- Blue lamp cover at a corner of a warehouse robot; part of the outer skin.
- Datum: floor under the robot's centre; nose at −y.
- Outer face: flush with the neighbouring covers, on the body's common curved surface.
- Seams, cut along the direction (−4, −5, 5), run through (−108, −461, 38), (−198, −441, 120), (−270, −401, 158), (−290, −382, 164), (−320, −353, 171) and (−328, −350, 30). Bend radii are 380 at the second point, then 60 and 20 at the fourth and fifth. Everything stops at z 66.5. Seam width is 0.5 mm.
- Behind it: a backing plate, 3.2 mm under the outer surface, to which it is bonded.
- LEDs shine from 18 mm behind the surface.
- It may be knocked by shelf legs.
- 800 a year.

A lamp cover on the corner of a vehicle gets hit, so it must be transparent and tough. Polycarbonate is both. I mould it tinted blue, so that scratches do not show white as they would in a painted film.

The outer face continues the body's surface. The outline keeps 0.25 mm back from each seam line, half of the 0.5 mm gap. The wall is 3 mm, which leaves 0.2 mm to the backing plate.

That gap is too thin for a sound bead of glue. Along the seams, a rim about 2.25 mm wide is therefore stepped back to 1.5 mm thick. It makes a channel 1.7 mm deep against the backing plate, where the glue stays out of the lit area. The lower edge at 66.5 mm has no step.

The lens has no screws, clips or ribs, which would show through when the lamp is on.

The model, in build123d:

```python
"""Right lens."""

import functools
import math
from build123d import *

SIDES = (1, -1)  # the robot's left, then its right
LENGTH, WIDTH, HEIGHT = 950, 720, 290
TOP, HEM, WALL, SEAM = 277, 66.5, 3, 0.5
SKIN_ROWS = [  # ties of the centre line, the hood's crease and the flank's edge, from the foot to the middle of the top
    ((0, 467, 20), (250, 417, 20), (339, 340, 20)),
    ((0, 465, 100), (255, 416, 100), (340, 335, 100)),
    ((0, 461, 170), (258, 412, 170), (341, 322, 170)),
    ((0, 436, 228), (262, 392, 230), (342, 304, 220)),
    ((0, 398, TOP), (272, 361, TOP), (344, 280, 254)),
    ((0, 349, TOP), (280, 316, TOP), (348, 236, 262)),
    ((0, 250, TOP), (293, 220, TOP), (350, 170, 263)),
    ((0, 120, TOP), (308, 110, TOP), (350, 85, 263)),
    ((0, 0, TOP), (311, 0, TOP), (350, 0, 263)),
]
HOOD_FULLNESS, FACET_CROWN = 0.58, 0.035
FLANK_X, FLANK_LEAN, FLANK_FLAT, FLANK_R = 356, 2, 215, 470
CORNER_VIEW = Plane((0, 0, 0), (5, 4, 0), (4, -5, 5))  # the seams of the front left quarter are cut along this normal
CROSS, LENS_PEAK = (259, -406, 184, 0), (270, -401, 158, 0)  # corners of the seams: x, y, z, radius
NOSE_SEAM = [(-60, -390, 272, 0), (110, -390, 272, 600), (218, -376, 271, 30), (246, -401, 222, 150)]
FLANK_SEAM = [(296, -363, 215, 300), (333, -290, 261, 110), (338, -160, 268, 1200), (338, 60, 268, 0)]
NOSE_FOOT, LENS_TIP, LENS_BROW = (72, -464, 38, 0), (108, -461, 38, 0), (198, -441, 120, 380)
LENS_CORNER = [(290, -382, 164, 60), (320, -353, 171, 20), (328, -350, 30, 0)]


def rounded(corners, grow=0.0):
    """A face from its (x, y) or (x, y, radius) corners, grown all round."""
    face = Face(Wire.make_polygon([c[:2] for c in corners]))
    for x, y, r in (c for c in corners if c[2:] and c[2]):
        face = face.fillet_2d(r, [face.vertices().sort_by_distance((x, y, 0))[0]])
    if grow:
        face = Face(face.outer_wire().offset_2d(grow))
    return face if face.normal_at().Z > 0 else -face


def arch(column, t):
    """A point on one of the three long lines of the skin; t counts ties from the nose's foot to the tail's."""
    half = [Vector(*row[column]) for row in SKIN_ROWS]
    ties = [Vector(p.X, -p.Y, p.Z) for p in half] + half[-2::-1]
    ties = [ties[0] * 2 - ties[1], *ties, ties[-1] * 2 - ties[-2]]
    k = min(max(int(t), 0), len(ties) - 4)
    t -= k
    shares = ((1 - t) ** 3, 3 * t**3 - 6 * t**2 + 4, -3 * t**3 + 3 * t**2 + 3 * t + 1, t**3)
    return sum((p * (w / 6) for p, w in zip(ties[k:], shares)), Vector())


def hood_point(u, t):
    """Nose, top and tail: u runs from one crease (-1) to the other (1)."""
    middle, crease = arch(0, t), arch(1, t)
    p = middle + (crease - middle) * ((1 - HOOD_FULLNESS) * u**2 + HOOD_FULLNESS * u**4)
    return Vector(u * crease.X, p.Y, p.Z)


def facet_point(u, t):
    """The crowned facet from the crease (0) to the flank's edge (1)."""
    crease, edge = arch(1, t), arch(2, t)
    out = (edge - crease).cross(arch(1, t + 0.01) + arch(2, t + 0.01) - crease - edge).normalized()
    return crease + (edge - crease) * u + out * ((edge - crease).length * FACET_CROWN * 4 * u * (1 - u))


def normal(surface, u, t):
    return (surface(u + 0.001, t) - surface(u - 0.001, t)).cross(surface(u, t + 0.001) - surface(u, t - 0.001)).normalized()


@functools.cache
def skin(depth=0.0):
    """The whole body as one solid, or what lies depth under its surface."""
    stations = [k / 2 for k in range(4 * len(SKIN_ROWS) - 3)]
    foot = SKIN_ROWS[0][0][2]

    def rib(points, side=1, x=None):
        points = [Vector(side * (x or p.X), p.Y, p.Z if 0 < k < len(points) - 1 else foot) for k, p in enumerate(points)]
        return Edge.make_spline(points, parameters=stations)

    def sunk(surface, u):
        return [surface(u, t) - normal(surface, u, t) * depth for t in stations]

    def plan(z):
        x, ys = FLANK_X - depth - (z - HEM) * math.tan(math.radians(FLANK_LEAN)), range(-480, 481, 30)
        flanks = [Edge.make_spline([Vector(s * (x - max(abs(y) - FLANK_FLAT, 0) ** 2 / (2 * FLANK_R)), y, z) for y in ys], parameters=list(ys)) for s in SIDES]
        return Wire([*flanks, *(Edge.make_line(flanks[0] @ k, flanks[1] @ k) for k in (0, 1))])

    crease = []
    for t in stations:
        a, b = normal(hood_point, 1, t), normal(facet_point, 0, t)
        crease.append(hood_point(1, t) - (a + b) * (depth / (1 + a.dot(b))))
    facet = [crease, *(sunk(facet_point, u) for u in (0.45, 0.9, 1.35))]
    ends = [rib(facet[-1], side, FLANK_X + 30) for side in SIDES]
    lofts = [[rib(crease, -1), *(rib(sunk(hood_point, k / 5)) for k in range(-4, 5)), rib(crease)]]
    for side, end in zip(SIDES, ends):
        lofts += [[rib(row, side) for row in facet], [rib(facet[-1], side), end]]
    faces = [Shell.make_loft([Wire([e]) for e in ribs]).face() for ribs in lofts]
    sills = [Edge.make_line(e @ 0, e @ 1) for e in ends]
    bottom = Face(Wire(sills + [e for f in faces for e in f.edges() if abs((e @ 0.5).Z - foot) < 0.01]))
    arches = Solid(Shell([*faces, bottom, *(Face(Wire(pair)) for pair in zip(ends, sills))])).fix()
    return (arches & Solid.make_loft([plan(foot + 10), plan(TOP + 20)], ruled=True)).solid()


ZONES = {  # the front left quarter, shared out between the covers
    "top": [*NOSE_SEAM, CROSS, *FLANK_SEAM, (-60, 60, TOP, 0)],
    "panel": [*NOSE_SEAM, CROSS, NOSE_FOOT, (-60, -464, 38, 0)],
    "flank": [*LENS_CORNER[::-1], LENS_PEAK, CROSS, *FLANK_SEAM, (FLANK_X, 60, 30, 0)],
    "lens": [LENS_TIP, LENS_BROW, LENS_PEAK, *LENS_CORNER],
    "brow": [NOSE_FOOT, CROSS, LENS_PEAK, LENS_BROW, LENS_TIP],
}


def outline_in(view, corners, grow=0.0):
    return rounded([(*tuple(view.to_local_coords(Vector(*c[:3])))[:2], c[3]) for c in corners], grow)


def zone_outline(name, grow=-SEAM / 2):
    return outline_in(CORNER_VIEW, ZONES[name], grow)


def zone(name, grow=-SEAM / 2, mirrors=()):
    """The room that a cover may take above the hem."""
    prism = Solid.extrude(CORNER_VIEW * zone_outline(name, grow), CORNER_VIEW.z_dir * 700)
    room = prism & Solid.make_box(WIDTH, LENGTH, HEIGHT, Plane((0, -LENGTH, HEM)))
    for plane in mirrors:
        room += room.mirror(plane)
    return room


def inlay_room(name):
    """All that lies over the back of a lens or brow, which is rebated for the bead of glue."""
    return (zone(name) - skin(WALL)) - ((zone(name, 1) - zone(name, -2.5)) & skin(WALL / 2))


@functools.cache
def make_left_lens():
    with BuildPart() as p:
        add(inlay_room("lens"))
        add(skin(), mode=Mode.INTERSECT)
    return p.part


piece = make_left_lens()

with BuildPart() as p:
    add(piece)
    mirror(about=Plane.YZ, mode=Mode.REPLACE)

result = p.part
```
